- Job: squeezes four soft tubes against a curved track in a peristaltic pump, rolling along them as the rotor turns.
- Datum: the rotor's axis. The roller runs on a fixed steel pin, 4 mm in diameter, 16 mm from that axis.
- The rotor's flanges are 62 mm apart. Its core between them is 18 mm in diameter. The next pins are 16 mm away.
- The track's radius is 22.2 mm.
- Tubes: 3.2 mm outside, 1.6 mm bore, at 9 and 27 mm either side of mid-length.
- Under load, the gap to the track must be 75 to 95% of the two tube walls. The pin sags up to 0.05 mm.
- Load: about 15 N from each tube, estimated. Rotor speed: up to 200 rpm.
- No grease near the tubes; wiped with 70% ethanol.
- 360 a year.

Two tube walls are 1.6 mm, so the gap may lie between 1.2 and 1.52 mm. A 10 mm roller leaves 22.2 - 16 - 5 = 1.2 mm. The bore is 4.1 mm, and its 0.05 mm of radial play plus the pin's sag open the gap to 1.3 mm, or 81%. The roller also clears the rotor's core by 2 mm.

It must run dry on steel, so I choose acetal. The load is 60 N over 4 x 61.6 mm, 0.24 MPa. At 200 rpm the roller spins at about 840 rpm, which slides the bore at 0.18 m/s. The product, 0.04 MPa m/s, is below the roughly 0.1 that dry acetal bears.

The length is 61.6 mm, 0.4 mm less than the space between the flanges, and it covers all four tubes. A plain sleeve is enough. It is cut from rod on the lathe and drilled from both ends, because the bore is 15 diameters long.

The part in FreeCAD (millimetres):

```python
"""Roller, drawn about its own axis with the origin at mid-length; the rotor's axis is parallel, 16 mm away."""

import FreeCAD as App
import Part
from FreeCAD import Vector

ROLLER_D = 10
ROLLER_PIN = 4
ROTOR_INSIDE = 31

d = ROLLER_D
hole = ROLLER_PIN + 0.1
length = 2 * ROTOR_INSIDE - 0.4
base = Vector(0, 0, -length / 2)

roller = Part.makeCylinder(d / 2, length, base)
result = roller.cut(Part.makeCylinder(hole / 2, length, base))
Part.show(result)
```
